Design the plain end wall of a 500-litre diesel tank that lies in the base of a generator set; each set needs one, so 300 a year. It closes a steel trough that is 994 mm wide inside, with inside radii of 3 mm along the floor, and a flat lid lies 214 mm above that floor; trough and lid are 3 mm thick, both run 8.5 mm past the wall's outer face, and nobody can weld inside once the lid is on. The wall must stay fuel-tight while the set is dragged over rough ground, and its highest load comes in the leak test, when air at 0.2 bar pushes on it with 0.02 MPa x 994 mm x 214 mm = 4.3 kN.

The seam under the lid has to be made from outside. A flat plate is enough for that: trough and lid overhang it by 8.5 mm, which leaves a corner for a fillet weld along all four edges, so the plate needs no flanges and no folding.

It is laser-cut from S235, which welds readily to the steel trough. The outline is 994 x 214 mm. The two lower corners are rounded to 3 mm, because square ones would foul the trough's bends and hold the plate off the floor. The upper corners stay square under the flat lid.

The plate is 3 mm thick. Taken as a long strip held at floor and lid, it sees 0.75 x 0.02 x (214/3)² = 76 MPa in the leak test, about a third of the steel's yield strength. There are no holes to weaken it or to seal.

The model, in OpenSCAD:

```openscad
// Tank end. z = 0 is the underside of the trough, so the plate stands on the floor at z = 3
// and meets the lid at z = 217; x runs through its thickness, from the middle.

$fn = 96;

TANK_T = 3;
TANK_W = 1000;
TANK_H = 220;

y = TANK_W / 2 - TANK_T;
h = TANK_H - TANK_T;

// Plate section with its two lower corners rounded.
module outline() {
    hull() {
        for (side = [-1, 1])
            translate([side * (y - TANK_T), 2 * TANK_T])
                circle(r = TANK_T);
        translate([-y, 2 * TANK_T])
            square([2 * y, h - 2 * TANK_T]);
    }
}

rotate([90, 0, 90])
    linear_extrude(height = TANK_T, center = true)
        outline();
```
